When the nest of a cassette handler closes, the cassette settles on a fixed pad. The deck carries that pad between two side members. Datum: x from the middle, y from the post's axis toward the door, z from the side members' tops.

- Seats: x = ±108 outward, near the front and at y = −55 to −68. M4 screws at (±114, 32) and (±117.5, 20); 2.5 mm dowels stand 2 mm high at (±116, 26).
- Pad: 92 x 106 mm, centred at y = −15, underside at z = −8. M3 threads at ±25 and ±42 mm from its centre.
- Load: 45 N. The pad stands only 1 mm above the closed tray and must stay above it.
- Tray: 202 mm wide, comes down round the pad to z = 0.
- Side blocks: tops at z = −10.5, outside x = ±101.
- The post's end screw, at (−123.5, 0), must stay reachable.
- The closed nest begins at y = 39.
- Vacuum, alcohol wiping, no paint.
- Make 150 a year.

The tray has to sink between the side members without touching what carries the pad. So the deck is a shallow trough: flanges on the side members, and a floor whose top lies at z = −8. The walls stand 2 mm outside the tray on each side, and the floor clears the side blocks by 0.5 mm.

At 150 a year no tooling pays, and this shape needs only a laser and four bends. I use 2 mm 304, bent to an inside radius of 2 mm. It needs no coating.

The deck is 106 mm long, like the pad, which stiffens its middle. The 58 mm on each side gives way by about 22.5 × 58³ / (3 × 193 000 × 71) = 0.11 mm under the cassette, small against the 1 mm over the tray.

The flanges are notched back to x = ±111, which leaves the post's screw open. Their screw holes are countersunk after bending. The dowel holes are 3 mm, so the dowels locate the side members and not the sheet.

The part in CadQuery (millimetres):

```python
"""Deck. Its origin is the middle of its door end, on the flanges' tops: y = 38 and z = 2 from the brief's datum.

DECK_BACK, DECK_SCREWS and DECK_DOWEL count y from the nest's hinge, which lies at y = 126 in the brief.
"""

import cadquery as cq

CLEAR = {3: 3.4, 4: 4.5, 5: 5.5, 6: 6.6}
DOWEL_D = 2.5
DECK_T, DECK_DROP, DECK_HALF, DECK_WALL, DECK_BACK, DECK_LENGTH = 2, 10, 123, 104, -88, 106
DECK_NOTCH = [(130, -24), (111, -24, 5), (111, -93, 4), (117, -93, 1), (117, -110), (130, -110)]
DECK_SCREWS = [(114, -94), (117.5, -106)]
DECK_DOWEL = (116, -100)
PAD_SCREWS = [(x, y) for x in (-25, 25) for y in (-42, 42)]  # from below
DECK_HOLE = 4.3
DECK_SINK = 7

# Right half of the bent sheet's section, with an inside radius of one thickness
DECK_INNER, DECK_OUTER = DECK_WALL - DECK_T / 2, DECK_WALL + DECK_T / 2
DECK_SECTION = [
    (DECK_INNER, -DECK_DROP, DECK_T),
    (DECK_INNER, 0, 2 * DECK_T),
    (DECK_HALF, 0),
    (DECK_HALF, -DECK_T),
    (DECK_OUTER, -DECK_T, DECK_T),
    (DECK_OUTER, -DECK_DROP - DECK_T, 2 * DECK_T),
]


def outline(plane, corners, length):
    """Extrudes a polygon, rounded at the corners that have a radius."""
    base = cq.Workplane(plane)
    body = base.polyline([c[:2] for c in corners]).close().extrude(length)
    for u, v, radius in (c for c in corners if len(c) == 3):
        middle = base.plane.toWorldCoords((u, v, length / 2)).toTuple()
        body = body.edges(cq.selectors.NearestToPointSelector(middle)).fillet(radius)
    return body


def both(half):
    return half + [(-u, *rest) for u, *rest in reversed(half)]


notch = outline("XY", DECK_NOTCH, -DECK_T)
deck = outline("XZ", both(DECK_SECTION), DECK_LENGTH).cut(notch).cut(notch.mirror("YZ"))

deck = (
    deck.copyWorkplane(cq.Workplane("XY", origin=(0, -DECK_BACK, 0)))
    .pushPoints(both(DECK_SCREWS))
    .cskHole(DECK_HOLE, DECK_SINK, 90)
    .copyWorkplane(cq.Workplane("XY", origin=(0, -DECK_BACK, 0)))
    .pushPoints(both([DECK_DOWEL]))
    .hole(DOWEL_D + 0.5)
    .copyWorkplane(cq.Workplane("XY", origin=(0, -DECK_LENGTH / 2, -DECK_DROP)))
    .pushPoints(PAD_SCREWS)
    .hole(CLEAR[3])
)

result = deck
```
